This bed carries the linear slide of a surgical arm, above open shelves of electrics 214 mm wide that saline must not reach. Measured from the rails' front end and the middle line, the shelves reach from −88.5 to 770, and saline can drip through two slots in the cover above, at ±58; two rails 23 mm wide, 22 high and 660 long lie at ±85, with M6 threads from 30 at 60 pitch; the screw's three supports have M6 threads at 98/±6, 186/±27 and 666/±36, and 6 mm dowels at ±16, ±12 and ±20. Beams and side brackets take M8 at ±128, at 70, 180, 421 and 662. A front portal (M5 at −30 and 12/±39), cover corners (M4 at −36 and −12/±119), a rear bracket (M5 at 746/±90), switches (M3 at 15, 45, 597 and 627/−53), a guard (M4 at 128.5/±28) and a lug (M4 at 722/20) also sit on it, and cables pass at −15/−70 and 715/±60, in glued 26 mm bushes that stand 8 mm above the bed. The arm tips the rails with 152 Nm; 30 beds a year.

The rails copy whatever they are bolted to, so flatness decides this part. I take 25 mm S235 plate, laser cut to 818 × 296 mm, mill both faces and grind them to 19.5. Rolled 20 mm plate would leave only 0.25 mm a face, less than its usual bow. The beams run 43 mm outside the rails, so the plate spans little and the 152 Nm goes almost straight down.

Rail and support screws come from below, which leaves the top clear. Four 6 mm pins stand against the inner face of one rail, so it is pushed true instead of being measured in; the other rail is set by the carriage. The supports' dowel holes are reamed through bed and support together.

Apart from the screw and pin holes, which are filled, the only openings are three 26 mm cable ways, kept to the ends; their bushes stand 8 mm proud, so that what runs along the bed stays out of them. At 296 mm the bed is wider than the shelves, so what runs off its sides falls beside the electrics. Bare ends would not be safe: the rails hold the drips between them and lead them there, and the shelves reach 38.5 mm past the front edge and 2 mm past the rear one. So before the cart's skin goes on, I have a silicone bead laid along the bed's whole front edge, 5 mm high and at most 6 mm wide, which keeps it clear of the portal and the cover corners. Another seals the front edge of the rear bracket's foot, once that is screwed down. The rails end 50 mm behind the front edge and 72 mm ahead of that foot, so the drips turn there to the sides. The silicone is a neutral-curing one, as the acid kind rusts steel. The two front corners are cut back to fit inside the cart's skin.

The model, in build123d:

```python
"""Slide bed. x runs from the cart's front and z from the floor: the rails' front end is at x = 100, and the bed's top at z = 760. It is wider than the shelves (trays), so that what runs off its sides falls beside the electrics. Silicone beads, laid at assembly along its front edge and the rear bracket's foot, keep the drips from its ends."""

import math
from types import SimpleNamespace as Sizes
from build123d import *

CUT = Mode.SUBTRACT
Z = Vector(0, 0, 1)
PITCH = {2.5: 0.45, 3: 0.5, 4: 0.7, 5: 0.8, 6: 1, 8: 1.25, 12: 1.75}  # ISO metric coarse
CLEARANCE = {2.5: 2.9, 3: 3.4, 4: 4.5, 5: 5.5, 6: 6.6, 8: 9, 12: 13.5}
COUNTERBORE = {3: 6.2, 4: 8, 5: 10, 6: 11}


def facing(way, *points):
    """Places whose z points that way."""
    return [Plane(p, z_dir=way).location for p in points]


def both(*points):
    """Each point and its twin across the middle plane."""
    return [(x, side * y, z) for x, y, z in points for side in (-1, 1)]


def screws(d, length, grip, at, kind="ISO4762"):
    """A set of screws: grip is what they pass before their thread, at their heads' seats."""
    return Sizes(d=d, length=length, grip=grip, at=at, kind=kind)


def some(s, first, last):
    return screws(s.d, s.length, s.grip, s.at[first:last], s.kind)


BASE_Z = (160, 185)
POST_Y = 128
BEAM_Z = 720
BEAM_THICK = 20.5
BED_X, BED_HALF, BED_Z = (50, 868), 148, (BEAM_Z + BEAM_THICK, 760)  # a 25 plate, milled and then ground on both faces
BED_THICK = BED_Z[1] - BED_Z[0]
BED_WAYS = ((85, -70), (815, -60), (815, 60))
BED_WAY_D = 26
BED_NOSE = (100, 120)
TRAY_Z = (360, 480, 610)
BRACKET_THICK = 5
RAIL_Y = 85
RAIL_X = (100, 760)
RAIL_PITCH = 60
RAIL = (23, 22)
MOTOR_X = 190
THRUST_X = (260, 296)
END_X = (753, 779)
SWITCH_X = (130, 712)
SWITCH_Y = -53
BED_SCREWS = screws(8, 35, BED_THICK, facing(Z, *both((170, POST_Y, BED_Z[1]))))
BRACKET_SCREWS = screws(8, 35, BED_THICK + BRACKET_THICK, facing(Z, *both(*[(x, POST_Y, BED_Z[1] + BRACKET_THICK) for x in (280, 521, 762)])))
REAR_BRACKET_SCREWS = screws(5, 12, BRACKET_THICK, facing(Z, *both((846, 90, BED_Z[1] + BRACKET_THICK))))
CORNER_SCREWS = screws(4, 25, BED_THICK, facing(-Z, *both((64, 119, BED_Z[0]), (88, 119, BED_Z[0]))))
RAIL_SCREWS = screws(6, 30, BED_THICK, facing(-Z, *both(*[(x, RAIL_Y, BED_Z[0]) for x in range(RAIL_X[0] + 30, RAIL_X[1], RAIL_PITCH)])))
MOUNT_X = (MOTOR_X + 8, THRUST_X[1] - 10, sum(END_X) / 2)
MOUNT_SCREWS = [screws(6, 30, BED_THICK, facing(-Z, *both((x, y, BED_Z[0])))) for x, y in zip(MOUNT_X, (6, 27, 36))]
MOUNT_DOWELS = [facing(-Z, *both((x, y, BED_Z[1]))) for x, y in zip(MOUNT_X, (16, 12, 20))]
RAIL_PINS = [Pos(x, RAIL[0] / 2 + 3 - RAIL_Y, BED_Z[1]) for x in range(RAIL_X[0] + 60, RAIL_X[1], 180)]  # the near rail is pushed against these; the carriage sets the far one parallel
PORTAL_SCREWS = screws(5, 30, BED_THICK, facing(-Z, *both((70, 39, BED_Z[0]), (112, 39, BED_Z[0]))))
GUARD_X = (207, 250)
GUARD_FOOT = (35, 4)
GUARD_SCREWS = screws(4, 10, GUARD_FOOT[1], facing(Z, *both((sum(GUARD_X) / 2, 28, BED_Z[1] + GUARD_FOOT[1]))))
SWITCH_SCREWS = screws(3, 12, 5, facing(Z, *[(x + k * 15, SWITCH_Y, BED_Z[1] + 5) for x in SWITCH_X for k in (-1, 1)]))
EARTH_SCREWS = screws(4, 8, 1, facing(Z, (720, 100, BASE_Z[1] + 1), (750, 60, BASE_Z[1] + 1), (600, 85, TRAY_Z[0] + 1), (822, 20, BED_Z[1] + 1)))  # only the last, for the slide's earth lug, is on this bed


def outline(*corners):
    """A polygon; a corner's third number is its radius."""
    area = sum(a[0] * b[1] - a[1] * b[0] for a, b in zip(corners, corners[1:] + corners[:1]))
    with BuildSketch() as s:
        Polygon(*[c[:2] for c in (corners if area > 0 else corners[::-1])], align=None)
        for c in corners:
            if len(c) > 2 and c[2] > 0:
                fillet(s.vertices().sort_by_distance((*c[:2], 0))[0], c[2])
    return s.sketch


def disc(d, *centres):
    with BuildSketch() as s:
        with Locations(*(centres or [(0, 0)])):
            Circle(d / 2)
    return s.sketch


def along_z(sketch, z0, z1, mode=Mode.ADD, at=Pos()):
    extrude(at * Pos(0, 0, z0) * sketch, z1 - z0, dir=Plane(at).z_dir, mode=mode)


def rounds(d, z0, z1, at=(Pos(),), mode=Mode.ADD):
    with Locations(*[place * Pos(0, 0, (z0 + z1) / 2) for place in at]):
        Cylinder(d / 2, abs(z1 - z0), mode=mode)


def clear(s, sunk=0):
    """Clearance holes for a set of screws, counterbored so far above their seats."""
    rounds(CLEARANCE[s.d], 0, -s.grip - 0.01, s.at, CUT)
    if s.kind == "ISO10642":
        with Locations(*s.at):
            Cone(CLEARANCE[s.d] / 2, 1.12 * s.d, 1.12 * s.d - CLEARANCE[s.d] / 2, align=(Align.CENTER, Align.CENTER, Align.MAX), mode=CUT)
    if sunk:
        rounds(COUNTERBORE[s.d], 0, sunk, s.at, CUT)


def tap(s, through=0):
    """Tapped holes for a set of screws: blind, or through a wall of that thickness."""
    if through:
        return rounds(s.d, -s.grip, -s.grip - through, s.at, CUT)
    pitch = PITCH[s.d]
    end = math.ceil(s.length + 1.5 * pitch)
    rounds(s.d, -s.grip, -end, s.at, CUT)
    rounds(round(s.d - pitch + 0.001, 1), -end, -end - 2 * pitch, s.at, CUT)


half = [(BED_X[0], BED_NOSE[1], 10), (BED_NOSE[0], BED_HALF, 10), (BED_X[1], BED_HALF, 10)]
with BuildPart() as p:
    along_z(outline(*half, *[(x, -y, r) for x, y, r in half[::-1]]), *BED_Z)
    along_z(disc(BED_WAY_D, *BED_WAYS), *BED_Z, CUT)
    for s in (BED_SCREWS, BRACKET_SCREWS, RAIL_SCREWS, CORNER_SCREWS, PORTAL_SCREWS, *MOUNT_SCREWS):
        clear(s)
    rounds(6, 0, -BED_THICK, RAIL_PINS, CUT)
    rounds(6, 0, BED_THICK, [at for pair in MOUNT_DOWELS for at in pair], CUT)
    for s in (REAR_BRACKET_SCREWS, SWITCH_SCREWS, GUARD_SCREWS, some(EARTH_SCREWS, 3, 4)):
        tap(s)

result = p.part
```
